To change the pitch of a helicopter's tail blades, a rod runs through the hollow rotor shaft and pushes or pulls a cross-piece outside the hub with up to 2 kN, while turning with the rotor at 3,100 rpm. The cross-piece, of 7075-T6 aluminium, is 16 mm thick with an 8.05 mm bore, and slides on two 6 mm pins fixed in the shaft's end; the control bearing at the other end has an 8 mm bore and is 11 mm wide, the facing sides of the two are 427 mm apart, and each is clamped by an M8 self-locking nut. The shaft's bore is 11 mm, with a 10 mm plain bush 348 to 375 mm from the bearing, as the rod slides 27 mm in all; ten a year.

The rod must not buckle when it pushes, yet it has to pass an 11 mm bore. A stem of 9.96 mm slides in the 10 mm bush and clears the shaft. With bearing and bush 375 mm apart it would buckle at about 7.1 kN, over three times the load. The cross-piece's pins steady the end beyond the bush.

Both ends step down to 8 mm. The shoulders, 427 mm apart, seat the cross-piece and the bearing's inner ring, and the nuts clamp against them. Inside its chamfer the shoulder bears on only 18 mm² of the aluminium cross-piece, which the usual 25 N m for M8 would crush. So both nuts get 8 N m above their own drag: that clamps with about 5 kN, and with the 2 kN push the aluminium bears 390 MPa, under its yield of about 500 MPa.

The rod spins freely in bearing and bush, so a plain stem would turn with the outer nut's drag and the nut could not be tightened. Two flats on the stem take a spanner: they are 8 mm across and 10 mm long, starting 10 mm from the cross-piece's shoulder, where the bush never reaches.

Between each seat and its thread is a 6.2 mm relief groove. It lies inside the clamped part, so the nut meets the part before it runs out of thread. This is the weakest section: 2,000 N over 30 mm² is 66 MPa, besides the nut's clamping force.

I turn it from quenched and tempered 42CrMo4 bar, 476.5 mm long overall, since the load reverses as the pitch changes. The stem is ground for the bush, after the flats are milled, so that no burr scores the bush as the rod goes in.

The model, in build123d:

```python
"""Pitch rod. z runs from the cross-piece (the spider) to the control bearing, which seats at z = 15; each is held by a nylon-insert nut."""

from build123d import *

RUN = 0.04  # play of the stem in its 10 mm bush, within e8
SHAFT_Z = 1030
TAIL_AT = Vector(-330, 4315, SHAFT_Z)
TAIL_LINK = 90
SPIDER_BAR = 16
PITCH_ROD_D = 10
PITCH_BEARING = (8, 22, 11)
PITCH_BEARING_X = 15
SPIDER_X = TAIL_AT.X - TAIL_LINK
ROD_FLATS = (8, 10, 10)  # for a spanner, while the outer nut is tightened: width, distance from the cross-piece's shoulder, length


def profile(start, outside, inside=(), edge=0.5):
    """Half section of a round piece from z = start. A row (d, z) runs to z, and (d, d, z) tapers; outer edges get a lead-in."""
    runs = []
    for rows in (outside, inside or [(0, outside[-1][-1])]):
        levels = [start, *[row[-1] for row in rows]]
        runs.append([Vector(d / 2, z) for row, low in zip(rows, levels) for d, z in ((row[0], low), row[-2:])])
    loop = runs[0] + runs[1][::-1]
    loop = [p for p, q in zip(loop, loop[1:] + loop[:1]) if (p - q).length > 1e-6]
    points = []
    for a, b, c in zip(loop[-1:] + loop, loop, loop[1:] + loop[:1]):
        into, out = b - a, c - b
        broken = edge and b.X > 0 and min(into.length, out.length) > 2.8 * edge and into.normalized().cross(out.normalized()).Z > 0.99
        points += [b - into.normalized() * edge, b + out.normalized() * edge] if broken else [b]
    with BuildSketch(Plane.XZ) as half:
        Polygon(*[(p.X, p.Y) for p in points], align=None)
    return half.sketch


def turned(start, outside, inside=(), edge=0.5):
    with BuildPart() as piece:
        revolve(profile(start, outside, inside, edge), Axis.Z)
    return piece.part


PITCH_NUT = PITCH_BEARING_X + PITCH_BEARING[2]

spider = SPIDER_X - SPIDER_BAR / 2

wide, off, long = ROD_FLATS

with BuildPart() as rod:
    add(turned(spider - 11, [(8, spider + 4), (6.2, spider + 6.5), (8, spider + SPIDER_BAR), (PITCH_ROD_D - RUN, PITCH_BEARING_X), (8, PITCH_NUT - 2.5), (6.2, PITCH_NUT), (8, PITCH_NUT + 11.5)], edge=0.3))
    with Locations(*[(0, side * (wide / 2 + 5), spider + SPIDER_BAR + off) for side in (1, -1)]):
        Box(20, 10, long, align=(Align.CENTER, Align.CENTER, Align.MIN), mode=Mode.SUBTRACT)

result = rod.part
```
